Each leg of a soft walking robot hangs on a hard round neck, 15 mm across. A loose steel pin, 2 mm thick and 14 long, passes crosswise through the neck and holds the leg's air muscle. Something has to keep that pin in.

- Datum: the flat top of the rubber cap below, 23 mm across, on the neck's axis.
- The pin's axis lies 6 mm above the datum.
- The muscle's pull acts along the neck, so the pin is only pushed endwise by shaking and handling.
- The technician must be able to free the pin by hand, many times over, without glue or tools.
- It goes on over the neck's upper end before the leg is fitted to the body.
- No hard edges outside.
- 30 a year.

With no tools and no glue allowed, the part holds by its own stretch. It is a cast silicone sleeve with a bore of 14.1 mm on the 15 mm neck, 6% under size. To free the pin it is rolled back.

It is 8 mm high, so it covers the pin, which reaches from 5 to 7 mm, with 1 mm to spare. The pin is 1 mm shorter than the neck is thick, so its ends lie under the surface and don't press into the rubber. At the pin's height the wall is about 3.3 mm as cast, stiff enough to stop it creeping out.

The outside tapers from 23 mm, flush with the cap's face, to 20 at the top, where the edge is rounded by 2.5 mm. A 45° lead-in at the wide end, 16 mm across, starts it over the neck. The mould parts at the wide end, with one pin for bore and lead-in.

CAD program (CadQuery, mm):

```python
"""Hip boot. The sleeve that is stretched over the neck and keeps the anchor pin in; it rolls back to free it."""

import cadquery as cq

BOOT_AT = 5
HIP_CAP_AT = 13
NECK_D = 15
BOOT_D = 23
BOOT_TOP_D = 20
BOOT_ROUND = 2.5
GRIP = 0.94  # the boot is stretched over the neck and holds by that alone, so that a worn muscle can be changed
LEAD_IN = 0.5

height = HIP_CAP_AT - BOOT_AT

result = (
    cq.Workplane("XZ")
    .polyline([(0, 0), (BOOT_D / 2, 0), (BOOT_TOP_D / 2, height), (0, height)])
    .close()
    .revolve(360, (0, 0, 0), (0, 1, 0))
    .faces(">Z")
    .edges()
    .fillet(BOOT_ROUND)
    .faces("<Z")
    .workplane(origin=(0, 0, 0))
    .cskHole(GRIP * NECK_D, NECK_D + 2 * LEAD_IN, 90)
)
```
